We need a soft layer between eight battery cells and the steel channel that holds them back in a transport shock. The cells lie on their backs in a stack 588.6 mm high, at 73.7 mm pitch. The gap between their top faces and the channel is 3 mm. The channel is 64 mm wide, with rounded edges. Just above the stack it bolts flat against the front flange of the upper end plate, which is already there when the channel goes on.

Each cell has a round-ended vent on the channel's centre line, 26 mm across and 15 mm high. Counted from mid-stack, the vents run from -257.95 to +257.95 mm. The channel has a round-ended window of 30 x 19 mm over each. Every vent must stay open, although a stack, measured from its foot, may be 2 mm taller or shorter.

The shock is 15 g on cells of 5.6 kg each. The channel meets the cells 10 mm too high and is then lowered, with this layer already on it. Indoors, 0 to 40 °C. 4,000 a year.

The layer has to fill 3 mm, spread a shock and leave eight vents open. I use self-adhesive foam, 4 mm thick. It sits squeezed by 25%, so it still touches a cell that lies a little further back than its neighbours.

The shock force is 8 x 5.6 x 9.81 x 15 = 6.6 kN. On about 26,500 mm² of foam that is 0.25 MPa on average, and about 0.30 MPa on the two end cells, which the pad covers least. That calls for a firm grade.

The pad measures 54 x 564 mm. That keeps it 5 mm inside each edge of the channel and 12.3 mm short of each end of the stack. Its windows are 30 x 19 mm, like the channel's, and leave 2 mm round each vent. A stack at its limit of height uses up nearly all of that at the top cell.

The adhesive keeps the windows in line while the channel slides its last 10 mm down the cells. That move also sets the pad's length. A pad of 580 mm ends only 4.3 mm short of the stack's top. With the channel 10 mm too high, it stands 10 - 4.3 = 5.7 mm above the stack, or 7.7 mm on the shortest one, and is pinched between the channel and the end plate's flange. At 564 mm the top end stays 12.3 - 10 = 2.3 mm below the top of the stack, or 0.3 mm on the shortest one. The outline is flat, so a steel-rule die cuts it.

The part in OpenSCAD (millimetres):

```openscad
// Retainer pad.

$fn = 96;

STIFFENER_TOP = 105;
CELL_T = 71.7;
CELLS = 8;  // in the stack
SEPARATOR_T = 0.5;
PAD_FITTED = 1.5;
CELL_PITCH = CELL_T + SEPARATOR_T + PAD_FITTED;
END_FLANGE = 27;
STACK_Z = STIFFENER_TOP + END_FLANGE;
CELL_Z = [for (k = [0 : CELLS - 1]) STACK_Z + SEPARATOR_T + CELL_T / 2 + k * CELL_PITCH];
STACK_TOP = CELL_Z[CELLS - 1] + CELL_T / 2 + SEPARATOR_T;
STACK_MID = (STACK_Z + STACK_TOP) / 2;
RETAINER_PAD = [54, 564, 4];  // squeezed to 3; short enough to pass below the end plate's flange when 10 too high
VENT_WINDOW = [30, 19];

// Round-ended slots, reaching to both sides of the XY plane.
module slots(spots, size, reach = 5) {
    for (spot = spots)
        translate([spot[0], spot[1], -reach])
            linear_extrude(height = 2 * reach)
                hull()
                    for (side = [-1, 1])
                        translate([side * (size[0] - size[1]) / 2, 0])
                            circle(d = size[1]);
}

module flat_sheet(size, radius = 2) {
    linear_extrude(height = size[2])
        offset(r = radius)
            square([size[0] - 2 * radius, size[1] - 2 * radius], center = true);
}

difference() {
    flat_sheet(RETAINER_PAD);
    slots([for (z = CELL_Z) [0, z - STACK_MID]], VENT_WINDOW);
}
```
